Dust must not slip past the filter of a robot vacuum cleaner. We need the seal between the removable filter frame and its seat in the bin, 60,000 a year.

The frame has a flat flange, 56 × 148.4 mm with 4.5 mm corners. Inside it the frame's body takes up ±25.5 mm across, plus a 0.5 mm cove at its foot, and its two catches reach ±71.7 mm lengthwise at the flange and ±72.5 mm at their barbs, 10 mm above it. The seat presses on the flange side with a continuous bead 1 mm wide. The middle of the bead runs at ±26.6 and ±72.8 mm. With the filter clipped in, the bead stops 1.4 mm from the flange.

The catches let go at about 25 N, so the seal may use only part of that. It sees up to 2.2 kPa of suction and fine dust, and it is opened by hand for every cleaning. It stays on the frame.

The catches allow 25 N in all, so the seal has to be soft. A microcellular polyurethane foam gives about 18 kPa at 30 % compression. The bead is about 400 mm long and 1 wide, so the seal pushes back with 0.018 × 400 = 7 N. That leaves the catches a good reserve, and the contact pressure is eight times the suction.

For 30 % in a gap of 1.4 mm the sheet must be 2 mm thick.

The shape is a flat frame, so it is die cut from sheet. Outside it matches the flange, 56 × 148.4 mm. Inside it is 52 × 144.4 mm, which clears the cove and the arms of the catches. The barbs stand out 0.3 mm further than the opening at each end, and the soft sheet stretches over them as it goes on. The strip is thus 2 mm wide all round. As drawn the whole bead lands on it, but only 0.1 mm from the inner edge: the frame's play and the cutting can take a few tenths off the bead's width there, and the rest still seals at the same pressure. Glue holds it to the flange.

CAD program (FreeCAD, mm):

```python
"""Filter gasket. Soft microcellular polyurethane, 18 kPa at 30 %: 7 N on the bead.

The middle of the filter frame is at x = -106, its place in the bin; y runs lengthwise, and z = 0 is the face glued to the flange.
"""

import FreeCAD as App
import Part
from FreeCAD import Vector

FILTER_X = -106
FILTER_SIZE = (51, 137)
FILTER_ENDS = 3.2
FILTER_COVE = 0.5


def block(x0, x1, y0, y1, z0, z1, r):
    box = Part.makeBox(x1 - x0, y1 - y0, z1 - z0, Vector(x0, y0, z0))
    upright = [e for e in box.Edges if abs(e.CenterOfMass.z - (z0 + z1) / 2) < 1e-4]
    return box.makeFillet(r, upright)


def filter_block(grow, z0, z1, ends=0):
    long, wide = FILTER_SIZE[0] / 2 + grow, FILTER_SIZE[1] / 2 + grow + ends
    return block(FILTER_X - long, FILTER_X + long, -wide, wide, z0, z1, max(2 + grow, 0.5))


gasket = filter_block(2.5, 0, 2, FILTER_ENDS)
gasket = gasket.cut(filter_block(FILTER_COVE, 0, 2, FILTER_ENDS))

result = gasket
Part.show(result)
```
